This is the outer half of a robot's left upper arm, 20 a year, measured from the shoulder's centre with x outward, y forward and z up. It meets the inner half at x 0, where M4 screws arrive at (y, z) −35, −120; 13, −162; −26, −190; −19, −225 and 28, −76, and between them they hold a 65 × 7 mm bearing ring at z −67 to −60 under 4 N m of bending, a servo at x ±12.4, y −35 to 10, z −106 to −71, and another reaching x 13 at the elbow's axis, z −257. On that axis a 6 × 22 × 7 bearing at x 44 to 51, with a 15 mm spacer and an M6 nut inboard, takes about 25 N as the forearm folds 120° forward, leads cross beside the servo, and a removable panel closes the flank outside a line from x 28.5, z −50 to x 20, z −235, with screws at y 12 and −17, z −86 and a 4 mm peg at y −16.5, z −213.

Servo and bearing are enclosed by two halves, so the parting plane does most of the work. This half is PLA, printed with that plane on the bed, which gives a flat joint about 220 mm long.

The wall is 2.4 mm. Half of a groove with 1.5 mm lips holds the large bearing's ring, but for the middle 38 mm of the flank, where the panel closes the groove. Half-pockets take the servos. The M4 inserts sit in 11 mm bosses, tied to the wall by webs.

Below z −218 the arm is solid, since the elbow's loads enter there. A 31 mm hub carries the small bearing, bonded at its mouth, over a 14 mm bore that clears spacer and nut. Beside the servo a 7.5 mm wide slot lets the leads cross the axis, and the front is scooped out so the forearm can fold.

The panel lies on a flange round the open flank. Solid blocks behind it take its screws and its peg.

The part in CadQuery (millimetres):

```python
"""Left outer arm shell.

The arm is built on the brief's axes, as a right one, then laid down and mirrored. In the result the origin is still
the shoulder's centre, but outward is -x, up is y and forward is -z. For printing it is turned onto the parting plane, x 0.
"""

import math
import cadquery as cq

UPPER_ARM = 257
ROLL_SEAM = -58
SEAM = 0.5  # each side of a turning seam
UPPER_ROWS = [(-UPPER_ARM, -26, 25, -21, 21, 3.6), (-243, -27, 25, -25, 21, 3.2), (-222, -28, 26, -31, 20, 2.8), (-193, -29, 28, -38, 20, 2.4), (-162, -32, 32, -44, 27, 2.2),
              (-137, -35, 35, -46, 32, 2.2), (-105, -37, 37, -45, 35, 2.2), (-72, -37, 37, -41, 37, 2.1), (ROLL_SEAM - SEAM, -37, 37, -38, 37, 2)]
PLAY, MOUTH = 0.2, 0.6  # a printed pocket round what it takes, each side, and the chamfer that leads a servo in
BOND = 0.1  # epoxy between a bearing's ring and its seat, each side: a print holds no press fit
SERVO_W, SERVO_L, SERVO_H, SERVO_NOSE = 24.72, 45.22, 35, 10.11  # Feetech STS3215 and STS3250
SERVO_SOCKET = -20
LARGE_BEARING = (50, 65, 7)
HUB_BEARING = (6, 22, 7)
ROLL_SERVO = -71  # z of the root of its shaft
ROLL_RING = -67
UPPER_BOLTS = [(-35, -120), (13, -162), (-26, -190), (-19, -225), (28, -76)]  # y, z
PANEL_CUT = [(28.5, -50), (20, -235), (60, -235), (60, -50)]  # x, z
PANEL_SCREWS = [(12, -86), (-17, -86)]  # y, z
PANEL_PEG, ELBOW_SOLID = (-16.5, -213), -218  # y, z of the panel's peg; where the arm's hollow ends
ELBOW_SERVO = -22  # x of the root of its shaft
ELBOW_R, ELBOW_SLOT, ELBOW_HUB_D, ELBOW_SCOOP = 22, (13, 20.5), 31, 14.6
ELBOW_RING = 44
FAR = (-1000, 1000)


def about(size, middle=0):
    return (middle - size / 2, middle + size / 2)


def space(x=FAR, y=FAR, z=FAR):
    """A box over three spans, as a tool."""
    spans = (x, y, z)
    return cq.Workplane().box(*(max(s) - min(s) for s in spans), centered=False).translate(tuple(min(s) for s in spans))


def even(rows, count):
    """Rows at even steps, on curves that pass through the given ones and never overshoot them."""
    steps = [math.hypot(b[0] - a[0], max(abs(v - u) for u, v in zip(a[1:5], b[1:5]))) for a, b in zip(rows, rows[1:])]
    rates = [[(v - u) / h for u, v in zip(a, b)] for a, b, h in zip(rows, rows[1:], steps)]
    slopes = [rates[0], *([2 * p * q / (p + q) if p * q > 0 else 0 for p, q in zip(a, b)] for a, b in zip(rates, rates[1:])), rates[-1]]
    out = []
    for i in range(count):
        s, k = i * sum(steps) / (count - 1), 0
        while k < len(steps) - 1 and s > steps[k]:
            s, k = s - steps[k], k + 1
        t, h = s / steps[k], steps[k]
        out.append([(1 + 2 * t) * (1 - t) ** 2 * a + t * (1 - t) ** 2 * h * p + t * t * (3 - 2 * t) * b + t * t * (t - 1) * h * q
                    for a, b, p, q in zip(rows[k], rows[k + 1], slopes[k], slopes[k + 1])])
    return out


def section(z, x0, x1, y0, y1, full):
    points, count = [], 20
    for k in range(count):
        turn = (k + 7) * math.tau / count
        c, s = math.cos(turn), math.sin(turn)
        reach = (abs(c) ** full + abs(s) ** full) ** (-1 / full)
        points.append(cq.Vector((x0 + x1 + (x1 - x0) * reach * c) / 2, (y0 + y1 + (y1 - y0) * reach * s) / 2, z))
    return cq.Wire.assembleEdges([cq.Edge.makeSpline(points, periodic=True, parameters=list(range(count + 1)))])


def skin(rows, wall=0, count=14):
    """A smooth solid through the rows; with a wall, the room inside it, which runs out past an open end."""
    rows = even(rows, count)
    if wall:
        near = [(rows[max(k - 1, 0)], rows[min(k + 1, count - 1)]) for k in range(count)]
        rows = [[r[0], *(r[i] + wall * math.hypot(1, (b[i] - a[i]) / (b[0] - a[0])) * (1 if i % 2 else -1) for i in range(1, 5)), r[5]] for r, (a, b) in zip(rows, near)]
        rows[0][0] -= 1
        rows[-1][0] += 1
        rows = [r for r in rows if min(r[2] - r[1], r[4] - r[3]) > 5 * wall]
    return cq.Workplane(obj=cq.Solid.makeLoft([section(*r) for r in rows]))


def servo_pocket(x, y, z):
    """A sliding fit, in which the case finds the line of its bearing before screws draw it onto one face. Its mouth is at the parting plane."""
    w, h = y[1] - y[0], z[1] - z[0]
    mouth = (
        cq.Workplane("YZ", origin=(-2 * MOUTH, sum(y) / 2, sum(z) / 2))
        .rect(w - 2 * MOUTH, h - 2 * MOUTH)
        .workplane(offset=2 * MOUTH)
        .rect(w + 2 * MOUTH, h + 2 * MOUTH)
        .workplane(offset=2 * MOUTH)
        .rect(w - 2 * MOUTH, h - 2 * MOUTH)
        .loft(ruled=True)
    )
    return space(x, y, z).union(mouth)


def panel_outline(inset):
    """The panel's outline, drawn in at front and back, as a tool across the arm."""
    (x0, z0), (x1, z1) = PANEL_CUT[:2]
    joint = cq.Workplane(cq.Plane((x0, 0, z0), (0, 1, 0), (z0 - z1, 0, x1 - x0))).rect(1000, 1000)
    face = cq.Face.makeFromWires(joint.val()).intersect(skin(UPPER_ROWS).val()).Faces()[0]
    outline = cq.Workplane(obj=cq.Solid.extrudeLinear(face, cq.Vector(50, 0, 0)))
    return outline.translate((-10, inset, 0)).intersect(outline.translate((-10, -inset, 0)))


z, hub = -UPPER_ARM, ELBOW_HUB_D / 2

# the flange that the panel lies on
land = (
    cq.Workplane("XZ")
    .polyline([*PANEL_CUT[:2], *((x - 2.4, w) for x, w in PANEL_CUT[1::-1])])
    .close()
    .extrude(60, both=True)
    .cut(panel_outline(6.5))
)
webs = [space(y=(y, 5 * y), z=about(10.6, w)) for y, w in UPPER_BOLTS]  # tie the bosses to the wall
bosses = cq.Workplane("YZ").pushPoints(UPPER_BOLTS).circle(5.5).extrude(60, both=True)

# the room inside, but for the ribs, bulkheads and bosses that are kept
room = skin(UPPER_ROWS, 2.4)
for rib in (
    space(z=(-70, 0)),
    space(z=(-300, ELBOW_SOLID)),
    space(about(31), (-60, -4.5), (-109, -60)),
    space(y=(-60, -11), z=(-90, -82)),
    space((20, 50), (PANEL_SCREWS[0][0] - 4.5, 50), (-91, -60)),
    space((14, 50), (-50, PANEL_PEG[0] + 4.5), (-230, PANEL_PEG[1] + 4.5)),
    bosses,
    *webs,
    land,
    space((0, 60), (0, 60), (-109, -60)).rotate((0, 0, 0), (0, 0, 1), -135).translate((0, -10, 0)),
):
    room = room.cut(rib)

elbow = (
    cq.Workplane("XZ", origin=(0, 0, z))
    .polyline([(-25, 0), (-25, ELBOW_R - 1), (-24, ELBOW_R), (26, ELBOW_R), (29, ELBOW_R - 2), (29, hub + 1.5), (31, hub), (49, hub), (51, hub - 2), (51, 0)])
    .close()
    .revolve(360, (0, 0, 0), (1, 0, 0))
)
arm = skin(UPPER_ROWS).cut(room).union(elbow)

# the window that shows the bearing
window = cq.Workplane("YZ", origin=(47, 0, 0)).polyline([(5, z + 4), (-30, z + 14), (-30, z - 30), (12, z - 30)]).close().extrude(13)
arm = arm.cut(window)

# the crook takes the elbow block at full bend
scoop = (
    cq.Workplane("YZ")
    .polyline([(ELBOW_SCOOP, z), (40, z), (40, z + 75), (19, z + 47), (ELBOW_SCOOP, z + 45)])
    .close()
    .extrude(40, both=True)
    .cut(cq.Workplane("YZ").center(0, z).circle(ELBOW_R + 0.2).extrude(50, both=True))
)
arm = arm.cut(scoop)

# takes the roll bearing's outer ring between two lips, in a housing of two halves
_, d, w = LARGE_BEARING
ring_groove = (
    cq.Workplane("XZ", origin=(0, 0, ROLL_RING))
    .polyline([(0, -3.5), (1.5 - d / 2, -3.5), (1.5 - d / 2, -PLAY), (-d / 2, -PLAY), (-d / 2, w), (1.5 - d / 2, w), (1.5 - d / 2, w + 3), (0, w + 3)])
    .close()
    .revolve(360, (0, 0, 0), (0, 1, 0))
)
arm = arm.cut(ring_groove)

# the servos, and the window for the roll servo's plugs
servo_width = about(SERVO_W + 2 * PLAY)
arm = arm.cut(servo_pocket(servo_width, (SERVO_NOSE - SERVO_L - PLAY, SERVO_NOSE + PLAY), (ROLL_SERVO - SERVO_H, ROLL_SERVO + 1)))
arm = arm.cut(space(about(23), about(9, SERVO_SOCKET), (ROLL_SERVO - SERVO_H - 6, ROLL_SERVO - SERVO_H)))
arm = arm.cut(servo_pocket((ELBOW_SERVO, ELBOW_SERVO + SERVO_H + 2 * PLAY), servo_width, (z - SERVO_NOSE - PLAY, z - SERVO_NOSE + SERVO_L + PLAY)))

# the leads cross the elbow's axis
slot_middle = sum(ELBOW_SLOT) / 2
slot = (
    cq.Workplane("YZ", origin=(ELBOW_SLOT[0], 0, 0))
    .polyline([(-11.5, z + 42), (11.5, z + 42), (11.5, z + 10), (30, z + 22), (30, z - 30), (-30, z - 30), (-30, z - 3), (-11.5, z + 2)])
    .close()
    .extrude(ELBOW_SLOT[1] - ELBOW_SLOT[0])
    .edges(cq.selectors.NearestToPointSelector((slot_middle, 11.5, z + 10)))
    .fillet(3)
    .edges(cq.selectors.NearestToPointSelector((slot_middle, -11.5, z + 2)))
    .fillet(5)
)
arm = arm.cut(slot)
arm = arm.cut(space((ELBOW_SLOT[0], ELBOW_SLOT[1] + 1), about(23), (z + ELBOW_R + 1.5, z + 42)))

# takes a hub bearing over nearly its whole width; its bright outer ring shows in the chamfered mouth
r = HUB_BEARING[1] / 2 + BOND
hub_seat = (
    cq.Workplane("XZ", origin=(ELBOW_RING, 0, z))
    .polyline([(-26, 0), (-26, 7), (-0.6, 7), (-0.6, r - 2), (0, r - 2), (0, r), (6.4, r), (7, r + 0.6), (7, 0)])
    .close()
    .revolve(360, (0, 0, 0), (1, 0, 0))
)
arm = arm.cut(hub_seat)

# the panel, and the peg that locates its lower end
panel_room = (
    cq.Workplane("XZ")
    .polyline(PANEL_CUT)
    .close()
    .extrude(60, both=True)
    .union(space((20, 40), about(38), (-71, ROLL_SEAM)))  # here the panel closes the bearing's groove
    .cut(cq.Workplane("YZ").center(0, z).circle(ELBOW_R + 1).extrude(100, both=True))
    .union(cq.Workplane("YZ", origin=(17 - PLAY, 0, 0)).center(*PANEL_PEG).circle((4 + PLAY) / 2).extrude(8 + PLAY))
)
arm = arm.cut(panel_room)

# the outer half, with the seats of the bolts' inserts and the panel screws' pilot holes
shell = arm.intersect(space((0, 100)))
shell = shell.copyWorkplane(cq.Workplane("ZY")).pushPoints([(w, y) for y, w in UPPER_BOLTS]).hole(5, 8)
shell = shell.copyWorkplane(cq.Workplane("YZ", origin=(31, 0, 0))).pushPoints(PANEL_SCREWS).cboreHole(2 * 0.39 * 2.2, 2.6, 4.3, 10.5)

# laid down, the arm's length along y, and mirrored
result = shell.rotate((0, 0, 0), (1, 0, 0), -90).mirror("YZ")
```
